This part joins a free-running front wheel, its brake disc and its bearings on an outdoor vehicle; 400 a year are needed. Distances run outward along the axle from the inner bearing's inboard face.

- Bearings: two of 17 x 40 x 12 mm, at 0 to 12 and 32 to 44. Their outer rings turn with the part.
- Brake disc: 3.5 mm thick, from 0 to 3.5; bore 45 mm, four M6 screws on a 58 mm circle, put in from inboard.
- Wheel: seat at 28; centre bore 50 mm, four M10 studs on a 100 mm circle.
- The brake caliper fills the space beyond a radius of 47 mm, out to 16.5 mm.
- Loads: 731 N of weight, 512 N of side force at a radius of 175 mm, 85 N m of braking.
- Rain and salt.

The caliper shapes the outside. Under it the body is only 70 mm across; the wheel flange, 122 mm across and 10 mm thick, starts at 18 mm and passes the caliper with 1.5 mm to spare. A spigot of 44.8 mm centres the disc and one of 49.8 mm centres the wheel.

The outer rings turn under load and would creep in a loose seat, so both seats are 39.985 mm, a press fit. Between them the bore narrows to 35 mm, which gives each ring a shoulder.

C45 holds M10 studs in 10 mm of thread, where aluminium would want a thicker flange and there is no room. The disc's M6 holes are blind, 11 mm of thread, and leave 6 mm of wall to the bearing seat. Their pattern is turned 45° from the studs.

It is turned in two chuckings, then drilled and tapped. Zinc keeps rust off, with the fits masked.

The model, in CadQuery:

```python
"""Front hub."""

import math
import cadquery as cq

TRACK = 556
WHEEL_Y = TRACK / 2
WHEEL_SEAT = -1
STUD_PCD, STUD_ANGLE, PILOT_D = 100, 25, 50  # standard 4 x 100 wheel face
KINGPIN_Y = 215
KNUCKLE_Y = 14
SPINDLE_D = 17
SPACER_L = 20
HUB_BEARING = (SPINDLE_D, 40, 12)  # standard 6203
HUB_SEAT = HUB_BEARING[1] - 0.015  # N7: the outer rings turn under load
HUB_L = 2 * HUB_BEARING[2] + SPACER_L
HUB_Y = KINGPIN_Y + KNUCKLE_Y + SPACER_L
HUB_FLANGE_R, HUB_FLANGE_T, HUB_BODY_R = 61, 10, 35
HUB_FACE = WHEEL_Y + WHEEL_SEAT - HUB_Y
DISC_T = 3.5
DISC_BORE = 45
DISC_PCD = 58
DISC_ANGLE = STUD_ANGLE + 45
DISC_THREAD = (6, 11, 5, 15)


def round_about(count, radius, start=0):
    return [(radius * math.cos(a), radius * math.sin(a)) for a in (math.radians(start + 360 * k / count) for k in range(count))]


def blind_hole(d, depth, core, drilled):
    """The half section of a tapped hole going up from z = 0, with the drill's point beyond its thread."""
    return [(0, 0), (d / 2, 0), (d / 2, depth), (core / 2, depth), (core / 2, drilled), (0, drilled + 0.3 * core)]


def turned(profile):
    """A solid of revolution about z through corners (radius, z)."""
    return cq.Workplane("XZ").polyline(profile).close().revolve(360, (0, 0, 0), (0, 1, 0))


def hub_outside():
    spigot, pilot, back = DISC_BORE / 2 - 0.1, PILOT_D / 2 - 0.1, HUB_FACE - HUB_FLANGE_T
    return [(spigot - 0.5, 0), (spigot, 0.5), (spigot, DISC_T), (HUB_BODY_R - 0.5, DISC_T), (HUB_BODY_R, DISC_T + 0.5), (HUB_BODY_R, back), (HUB_FLANGE_R - 0.5, back), (HUB_FLANGE_R, back + 0.5),
            (HUB_FLANGE_R, HUB_FACE - 0.5), (HUB_FLANGE_R - 0.5, HUB_FACE), (pilot, HUB_FACE), (pilot, HUB_L - 1), (pilot - 1, HUB_L)]


HUB_WAIST = 17.5


def hub_bore():
    seat, width = HUB_SEAT / 2, HUB_BEARING[2]
    return [(seat + 0.5, HUB_L), (seat, HUB_L - 0.5), (seat, HUB_L - width), (HUB_WAIST, HUB_L - width), (HUB_WAIST, width), (seat, width), (seat, 0.5), (seat + 0.5, 0)]


hub = (
    turned(hub_outside() + hub_bore())
    .copyWorkplane(cq.Workplane("XY", origin=(0, 0, HUB_FACE)))
    .pushPoints(round_about(4, STUD_PCD / 2, STUD_ANGLE))
    .hole(10, HUB_FLANGE_T + 1)
)
disc_hole = turned(blind_hole(*DISC_THREAD))
for x, y in round_about(4, DISC_PCD / 2, DISC_ANGLE):
    hub = hub.cut(disc_hole.translate((x, y, DISC_T)))

result = hub
```
